The rover's wheels have no springs, so its two tyres must absorb the landing. We make ten rovers a year.

Each tyre sits on a plastic core: a hexagon 42 mm across flats, between two flat discs 52 mm in diameter that stand 23 mm apart. It may be glued there. The whole wheel has to pass a 146 mm bore with a few millimetres to spare.

The rover weighs 0.94 kg and lands as from a 1.3 m drop, level or on one wheel. Its lowest hard part is 43 mm below the axle and should not strike the ground in a level landing. After that the tyre drives on dry soil with slopes of 20 degrees, at up to 0.7 N m. There is no money for a mould.

A level landing brings 12 J, 6 J per tyre. I take the diameter to 135 mm, which leaves 5.5 mm all round in the bore and 24.5 mm of stroke before the hard part touches. Closed-cell EVA foam of 150 kg/m³ should use about 17 mm of that, a mean force of 6 J / 17 mm = 350 N. A drop test has to confirm it, on one wheel too.

The tyre is laser-cut from 25 mm sheet, so lugs and hole come in one cut without a mould. Twelve notches, 9 mm deep and 10 to 13 mm wide, leave lugs that dig into soil. Their corners have a 1.2 mm radius, since foam tears from sharp ones. A router then bevels the outer edges by 3 mm.

The hexagonal hole is 41 mm across flats, 1 mm tight on the core, and passes torque by shape as well as glue. The 25 mm width is squeezed 1 mm at each disc.

CAD program (CadQuery, mm):

```python
"""Tyre."""

import math

import cadquery as cq

TYRE_D = 135
TYRE_W = 25
LUGS, NOTCH_DEPTH, NOTCH_FLOOR, NOTCH_MOUTH, LUG_R, LUG_BEVEL, LUG_PHASE = 12, 9, 10, 13, 1.2, 3, 10
TYRE_TIGHT = 1
CORE_FLATS = 42


def tyre_outline():
    radius = TYRE_D / 2
    floor = radius - NOTCH_DEPTH
    # the notch's flanks run on past the rim by its own depth
    outside = radius + NOTCH_DEPTH
    half_outside = NOTCH_MOUTH - NOTCH_FLOOR / 2
    notch = (
        cq.Workplane("XY")
        .polyline([(floor, -NOTCH_FLOOR / 2), (outside, -half_outside), (outside, half_outside), (floor, NOTCH_FLOOR / 2)])
        .close()
        .extrude(TYRE_W)
    )
    notches = cq.Workplane("XY").polarArray(0, 0, 360, LUGS).eachpoint(lambda loc: notch.val().moved(loc))
    core = cq.Workplane("XY").polygon(6, (CORE_FLATS - TYRE_TIGHT) / math.cos(math.pi / 6)).extrude(TYRE_W)
    return (
        cq.Workplane("XY")
        .circle(radius)
        .extrude(TYRE_W)
        .cut(notches)
        .edges("|Z")
        .fillet(LUG_R)
        .rotate((0, 0, 0), (0, 0, 1), LUG_PHASE)
        .cut(core)
    )


radius = TYRE_D / 2
tyre = (
    cq.Workplane("XY")
    .circle(radius + 1)
    .extrude(TYRE_W)
    .edges("%CIRCLE")
    .chamfer(LUG_BEVEL + 1)
    .intersect(tyre_outline())
)

result = tyre
```
